Wires run through the hollow joints of a robot arm and twist as it turns. On each side of a joint the bundle has to be tied down close to the axis, so that only the stretch between the ties twists.

- Bundle: about 7 mm thick, on the axis.
- Fixing point: one M3 thread, 36 mm from the axis, in a flat seat. The seat's height is the datum.
- The tie should grip 2.5 mm below the datum.
- On some joints a circuit board lies 8 mm below the datum; on others the bundle enters a 16 mm hole right there. The same part must suit both.
- Plugs and wires are worked on all around it, so it should cover little.
- Pull along the axis: 10 N.
- Quantity: 2,600 a year.

A narrow arm with its end bent down does the job: one flat cut, one rounded edge and one bend, in 1.5 mm 5052-H32 sheet, which bends without cracking at the 1.5 mm inside radius used here.

The tab's face stands 3.5 mm from the axis, so a 7 mm bundle tied to it lies centred. It reaches 7 mm down, which leaves 1 mm over the circuit board and room for the tie 2.5 mm below the seat.

The arm is 7 mm wide, which leaves the plugs below easy to reach.

10 N along the axis bends the arm over about 33 mm to the screw head: 330 N mm / 2.6 mm³ = 127 MPa, below yield. A hard tug would bend it, and it can be bent back or replaced with one screw.

On plain sides, only friction would keep the tie from sliding off the tab's end when the wires pull toward the joint. So the tab has an ear on each side, 1 mm wide, from 3.8 mm below the seat to its end, just under a 2.5 mm tie. That makes it 9 mm wide there; its corners lie 6.7 mm from the axis and drop into the 16 mm hole.

The wires twist against the tab's lower edge. A sharp one would wear their insulation, so it is rounded to 0.5 mm.

The part in CadQuery (millimetres):

```python
"""Cable anchor. An arm from a pillar to the joint's axis; the wires are tied to its tab."""

import cadquery as cq

CLEARANCE = {2: 2.4, 3: 3.4, 4: 4.5, 5: 5.5, 6: 6.6, 8: 9}
PILLAR_CIRCLE = 72
ANCHOR_W = 7
ANCHOR_T = 1.5
ANCHOR_GAP = 3.5
ANCHOR_TAB = 7
ANCHOR_EAR = 1  # on each side of the tab's end; the ears keep the tie from sliding off
EAR_DROP = 3.8  # from the seat down to the ears, just under a 2.5 mm tie
TAB_ROUND = 0.5  # on the lower edge, against which the wires twist

reach = PILLAR_CIRCLE / 2
inner, end = ANCHOR_GAP + ANCHOR_T, reach + 4

anchor = (
    cq.Workplane("XZ")
    .moveTo(inner, -ANCHOR_TAB)
    .lineTo(inner, -ANCHOR_T)
    .tangentArcPoint((inner + ANCHOR_T, 0), relative=False)
    .lineTo(end, 0)
    .lineTo(end, ANCHOR_T)
    .lineTo(ANCHOR_GAP + 2 * ANCHOR_T, ANCHOR_T)
    .tangentArcPoint((ANCHOR_GAP, -ANCHOR_T), relative=False)
    .lineTo(ANCHOR_GAP, TAB_ROUND - ANCHOR_TAB)
    .tangentArcPoint((ANCHOR_GAP + TAB_ROUND, -ANCHOR_TAB), relative=False)
    .close()
    .extrude(ANCHOR_W / 2 + ANCHOR_EAR, both=True)
)

# above the ears all is cut to the arm's width
sides = (
    cq.Workplane("XY", origin=(0, 0, -EAR_DROP))
    .pushPoints([(0, ANCHOR_W), (0, -ANCHOR_W)])
    .box(3 * reach, ANCHOR_W, ANCHOR_TAB, centered=(True, True, False))
)
anchor = anchor.cut(sides)

result = (
    anchor.faces(">Z")
    .workplane(origin=(reach, 0, ANCHOR_T))
    .hole(CLEARANCE[3])
)
```
